In a circuit breaker's trip latch, two parallel steel plates, each 4 mm thick with a 26 mm bore, swing together through 11 degrees on a fixed 20 mm shaft, which measures 19.95 mm. They need a common hub; 500 a year.

Take the middle between the plates as datum along the shaft. A strut 24 mm wide moves between the plates and must stay free, but guided. On the right, the mechanism's side plate is 40 mm from the datum. On the left, a 24 mm spacer tube on the same shaft ends 16.6 mm from it. These two also have to keep the latch in its place along the shaft.

While the breaker is closed the latch presses on the shaft with 4 kN, for months at a time, and must then let go without sticking. Grease is renewed only at service.

Standing for months under load and then moving at once calls for a bearing metal that does not seize on steel, so the whole hub is phosphor bronze and needs no separate bush. Counting only the 32.4 mm across the plates, the pressure is 4000 / (20 × 32.4) = 6 MPa.

The plates press onto 26 mm seats, 0.04 mm oversize, against a 31 mm middle collar. The collar is 24.4 mm long, so it sets the gap between the plates and gives the 24 mm strut 0.4 mm of play.

On the right the hub runs on as a 25 mm nose to 39.6 mm from the datum. That locates the latch against the side plate without another spacer. It is slightly smaller than the seat, so the right-hand plate slides over it before it is pressed home. The left end stops at 16.2 mm. Each end has 0.4 mm of play, and the 20 mm bore goes right through, with 0.05 mm of play on the shaft. The pressed-on plates can narrow a finished bore by up to about 0.03 mm, which would leave only 0.02 mm of play in a latch that must not stick. So the hub is first bored to 19.8 mm, and reamed to 20 mm once both plates are on. The model shows the reamed bore.

CAD program (FreeCAD, mm):

```python
"""Latch hub; z = 0 midway between the latch plates, +z to the right. Its nose reaches to the mechanism's side plate, and its left end to the spacer tube."""

import FreeCAD as App
import Part
from FreeCAD import Vector

PRESS = 0.04  # interference of a press fit
PLATE_IN = 92
LATCH_X = 52
LATCH_T = 4
LATCH_SEAT_D = 26
LATCH_SHAFT_D = 20
LATCH_HUB_D = 31
LATCH_PLAY = 0.4
STRUT_W = 24
LATCH_GAP = STRUT_W + 0.4
LATCH_W = LATCH_GAP + 2 * LATCH_T


def shaft(d, start, end, edge=0.5):
    body = Part.makeCylinder(d / 2, end - start, Vector(0, 0, start))
    rims = [e for e in body.Edges if isinstance(e.Curve, Part.Circle)]
    return body.makeChamfer(edge, rims)


hub = shaft(LATCH_SEAT_D + PRESS, -LATCH_W / 2, LATCH_W / 2, 0.3)
hub = hub.fuse(Part.makeCylinder(LATCH_HUB_D / 2, LATCH_GAP, Vector(0, 0, -LATCH_GAP / 2)))
hub = hub.fuse(Part.makeCylinder((LATCH_SEAT_D - 1) / 2, PLATE_IN - LATCH_X - LATCH_PLAY))
hub = hub.cut(Part.makeCylinder(LATCH_SHAFT_D / 2, 2 * PLATE_IN, Vector(0, 0, -PLATE_IN)))  # bored to 19.8, and reamed to this size after both plates are pressed on

result = hub.removeSplitter()
Part.show(result)
```
